Above a turning panel in the front of an X-ray cabinet there is a 7 mm gap, 2250 mm long. A lead bar 18 mm thick and 120 mm high comes down from inside to cover it, and this piece carries the bar on its rear face. Take the middle of the opening's upper edge as datum, with the bar raised. Two air cylinders sit 650 mm to either side and move it 50 mm; each is fixed by two M8 screws, 110 mm apart, at 188 mm up, and can pull 990 N. Next to each, 97 mm further along in one direction and 138 mm up, a switch must be covered by steel in the lowered position only. Other shutters pass 30 mm behind the front face at both ends of the opening. Twelve a year are wanted.

The carrier has to be thin, straight and stiff in its own plane. I take 8 mm S235, laser cut and flat, with no bends. With 18 mm of lead that makes 26 mm, so the end shutters pass with 4 mm to spare.

The bar is 2390 mm long, 70 mm beyond the opening at each end, so the corners stay lapped. Raised, its lower edge is 3 mm above the opening. Lowered, it hangs 47 mm into it and covers 40 mm of the panel.

Bar and lead weigh about 77 kg, 320 N a metre. Each end stands out 545 mm past its cylinder, which bends the steel by 0.32 x 545² / 2 = 47 N m. On a depth of 120 mm that is 2.5 MPa. The cylinders lift 1980 N against about 0.8 kN.

Tabs 140 mm wide take the cylinders' screws. A narrow finger on each, 20 mm high, ends 112 mm from the cylinder's middle and slides over the switch as the bar comes down.

CAD program (CadQuery, mm):

```python
"""Head shutter."""

import cadquery as cq

OPENING_WIDE = 2250
SHUTTER_WIDE = 120
SHUTTER_BACK = 8
SHUTTER_CLEAR = 3
SHUTTER_LAP = 70
SHUTTER_SPAN = 1300
SHUTTER_TAB = 140
SHUTTER_SCREWS = 110
YOKE = (146, 20, 60)
YOKE_AT = 188
SHUTTER_SWITCH_U = 97
CLEAR = {3: 3.4, 4: 4.5, 5: 5.5, 6: 6.6, 8: 9, 10: 11, 12: 13.5, 16: 17.5, 20: 22}


def row(pitch, count):
    return [(k - (count - 1) / 2) * pitch for k in range(count)]


LONG_SHUTTER = OPENING_WIDE + 2 * SHUTTER_LAP
SHUTTER_EDGE, SHUTTER_SPOTS = SHUTTER_CLEAR + SHUTTER_WIDE, [(u, YOKE_AT) for u in row(SHUTTER_SCREWS, 2)]


def shutter(long, tabs, thick):
    """The bar, and a tab to each cylinder's yoke; a finger on the tab covers its switch when the shutter is shut."""
    top = YOKE_AT + YOKE[1] / 2
    return (
        cq.Workplane("XY")
        .box(long, SHUTTER_WIDE, thick, centered=(True, False, False))
        .translate((0, SHUTTER_CLEAR, 0))
        .pushPoints([(x, (SHUTTER_EDGE + top) / 2) for x in tabs])
        .rect(SHUTTER_TAB, top - SHUTTER_EDGE)
        .extrude(thick)
        .pushPoints([(x, top - YOKE[1]) for x in tabs])
        .rect(SHUTTER_SWITCH_U + 15, YOKE[1], centered=False)
        .extrude(thick)
        .pushPoints([(x + u, v) for x in tabs for u, v in SHUTTER_SPOTS])
        .circle(CLEAR[8] / 2)
        .extrude(thick, combine="cut")
    )


result = shutter(LONG_SHUTTER, row(SHUTTER_SPAN, 2), SHUTTER_BACK)
```
